A servo motor's front bearing has to be held in its seat against 150 N of thrust toward the rear. Its outer ring is 47 mm across and stands 0.2 mm proud of a 54 mm boss; the inner ring, 28.6 mm over its shoulder, turns at 3000 rpm. Three M3 threads lie on a 55 mm circle at 45, 165 and 285°, in lugs 6.5 mm across that stand out from the side of the boss and end level with it. Live coils begin 5.3 mm behind the ring's rear face, and 2.5 mm of that must stay clear of earthed metal; the gaps between coils lie at 15° and every 30° from there. Design the part that clamps the ring, for 50,000 motors a year.

The coils leave 2.8 mm for everything, screw heads included. A flat plate with countersunk screws is the only simple way in. At this volume it is stamped from DC01, countersunk in the same die and zinc plated.

It is 2.5 mm thick. The sinks go 1.7 mm deep, so the M3 heads end flush. The bore is 41.4 mm: it laps the outer ring by 2.8 mm all round and stays well clear of the turning inner ring.

The body is a 54 mm disc, like the boss. Only three round ears, 11.5 mm across, reach out to the screws, and they face gaps between the coils. Because the ring stands 0.2 proud, the plate touches it before the boss, and tightening the screws bends the plate onto the ring. That keeps a clamp on it even if the bearing is a little narrow.

The model, in CadQuery:

```python
"""Bearing retainer. Clamps the front bearing's outer ring against its shoulder; its ears face the gaps between the coils."""

import math
import cadquery as cq

FRONT_BOSS_D = 54
RETAINER_BORE = 41.4
RETAINER_T = 2.5
RETAINER_EAR = 11.5
RETAINER_CIRCLE, RETAINER_ANGLES, RETAINER_HOLE, RETAINER_SINK = 55, (45, 165, 285), 3.4, 6.72  # for ISO 10642 M3


def polar(radius, angle):
    return radius * math.cos(math.radians(angle)), radius * math.sin(math.radians(angle))


RETAINER_SCREWS = [polar(RETAINER_CIRCLE / 2, angle) for angle in RETAINER_ANGLES]

plate = (
    cq.Workplane("XY")
    .circle(FRONT_BOSS_D / 2)
    .extrude(RETAINER_T)
    .pushPoints(RETAINER_SCREWS)
    .circle(RETAINER_EAR / 2)
    .extrude(RETAINER_T)
    .edges("|Z")
    .filter(lambda e: abs(math.hypot(e.Center().x, e.Center().y) - FRONT_BOSS_D / 2) < 0.01 and abs(e.Center().y) > 0.01)
    .fillet(RETAINER_T)
)

retainer = (
    plate.faces(">Z")
    .workplane(origin=(0, 0, 0))
    .hole(RETAINER_BORE)
    .pushPoints(RETAINER_SCREWS)
    .cskHole(RETAINER_HOLE, RETAINER_SINK, 90)
)

result = retainer
```
